Inside the channel of a folding scissor handle, two identical springs lie side by side; one locks the handle to its blade and the other drives a return lever. From the pivot axis, x toward the tail, the channel is 3.2 mm wide with 1.15 mm bend radii in its corners, and offers a 2 mm rivet at (53.6, 5.6) in a neck 4.7 mm wide and a floor to bear on at x = 37.6, y = −3.9. Under the spring this floor runs only from x = 23.2 to x = 43.1; ahead of it and behind it that side is open. The spring's end must press at y = −2.9 with at least 25 N, rise by up to 1.4 mm, and push 345 N lengthwise against a shoulder at x = −1.6 that is 1.15 mm high. The ends of a 1.3 mm wire gate also need holding, at (51.4, −3.2) and (49.1, −3.2). Yearly need: 400,000.

Two plates of 1.52 mm fill the 3.2 mm channel with 0.16 mm to spare. The spring is blanked from 420 stainless, drilled, then hardened and tempered to 50 HRC.

It is held at three points: rivet, foot and tip. The foot stands 16 mm ahead of the rivet and is drawn 0.42 mm below the floor, so fitting it bends the tip by about 1.2 mm, after the pins' play, and sets the preload. Its sides are chamfered at 35° to a 0.4 mm land, to clear the channel's bends.

From the tip the arm deepens from 1.15 mm to about 4 mm at x = 21, which spreads the bending along it. The square tip has 0.02 mm of play to the shoulder and carries the push end on.

At the tail an eye fills the neck round the rivet. It leaves only 1.1 mm of steel beside the hole, which I accept for want of room. Two 1.5 mm holes take the gate's ends.

The model, in FreeCAD:

```python
"""Long spring."""

import math

import FreeCAD as App
import Part
from FreeCAD import Vector

SHEET, BEND_R = 0.76, 1.15
PLATE = 1.52
PLAY = 0.02
INSIDE = 1.6  # half the channel's width
CORNER = BEND_R + SHEET
RIVET_HOLE = 2.05
LONG_RIVET = (53.6, 5.6)
CAM_FLAT = 2.9
SHOULDER, SHOULDER_TOP = -1.6, -4.05
WIRE_D = 1.3
GATE_HOLE = 1.5
GATE_Y = -3.2
GATE_LEGS = (51.4, 49.1)
GATE_HOLES = [(GATE_LEGS[0], GATE_Y, GATE_HOLE), (GATE_LEGS[1], GATE_Y + (GATE_HOLE - WIRE_D) / 2, GATE_HOLE)]
RELIEF_TO = 44.2
LONG_WEB = -4.8
PRELOAD = 0.42
SPAN = 16
STEP_AT = 22.4
FOOT_L, FOOT_LAND, FOOT_BEVEL = 6, 0.4, 35


def floor(z):
    """Height of the channel's floor over the web's outer face, at z from the middle."""
    return CORNER - (BEND_R**2 - (z - INSIDE + BEND_R) ** 2) ** 0.5


def foot(web, rivet):
    """The line of the foot's land, between its roots."""
    return [(rivet[0] - SPAN + end * FOOT_L / 2, web + floor((PLATE + FOOT_LAND) / 2) - PRELOAD) for end in (-1, 1)]


def spring_arm(web, rivet, back):
    ((start, land), (end, _)), clear, tip = foot(web, rivet), web + floor(PLATE) + PLAY, SHOULDER + PLAY
    return [(8, -3.5, 20), (3.6, -CAM_FLAT, 8), (tip, -CAM_FLAT, 0.2), (tip, SHOULDER_TOP, 0.2), (6, -5.05, 40), (STEP_AT, back, 0.5), (STEP_AT, clear, clear - back - 0.6),
            (start, clear, 5), (start + 2.3, land, 1), (end - 2.3, land, 1), (end, clear, 2)]


LONG_SPRING = [(15, -3.3, 12), *spring_arm(LONG_WEB, LONG_RIVET, -5.1),
               (RELIEF_TO + 0.4, LONG_WEB + floor(PLATE) + PLAY, 0.8), (RELIEF_TO + 0.4, -4.6, 0.4),
               (53.8, -4.6, 1.8), (52.3, 0.9, 3.5), (54.2, 3.2, 2),
               (57.1, 4.8, 1), (55.9, 8.6, 1), (51.6, 7.2, 1.5),  # the rivet's eye fills the frame's neck
               (45.5, -0.1, 4), (35, -0.8, 40), (21.5, -0.95, 8)]


def outline(corners):
    """A closed outline through corners (x, y, fillet radius)."""
    arcs = []
    for before, corner, after in zip(corners[-1:] + corners[:-1], corners, corners[1:] + corners[:1]):
        point, radius = Vector(*corner[:2]), corner[2]
        back = (Vector(*before[:2]) - point).normalize()
        ahead = (Vector(*after[:2]) - point).normalize()
        half = back.getAngle(ahead) / 2
        reach = radius / math.tan(half)
        middle = point + (back + ahead).normalize() * (radius / math.sin(half) - radius)
        arcs.append((point + back * reach, middle, point + ahead * reach))

    edges = []
    last = arcs[-1][2]
    for start, middle, end in arcs:
        edges.append(Part.LineSegment(last, start).toShape())
        edges.append(Part.Arc(start, middle, end).toShape())
        last = end
    return Part.Wire(edges)


corners = LONG_SPRING
holes = [(*LONG_RIVET, RIVET_HOLE), *GATE_HOLES]
land = foot(LONG_WEB, LONG_RIVET)

spring = Part.Face(outline(corners)).extrude(Vector(0, 0, PLATE))
for x, y, d in holes:
    spring = spring.cut(Part.makeCylinder(d / 2, PLATE, Vector(x, y, 0)))

# The foot is bevelled on both sides, down to its land
for side in (1, -1):
    bevel = Part.makeBox(FOOT_L, 4, PLATE, Vector(0, -2, min(0, side * PLATE)))
    bevel.rotate(Vector(0, 0, 0), Vector(1, 0, 0), side * FOOT_BEVEL)
    bevel.translate(Vector(*land[0], (PLATE + side * FOOT_LAND) / 2))
    spring = spring.cut(bevel)

result = spring
Part.show(result)
```
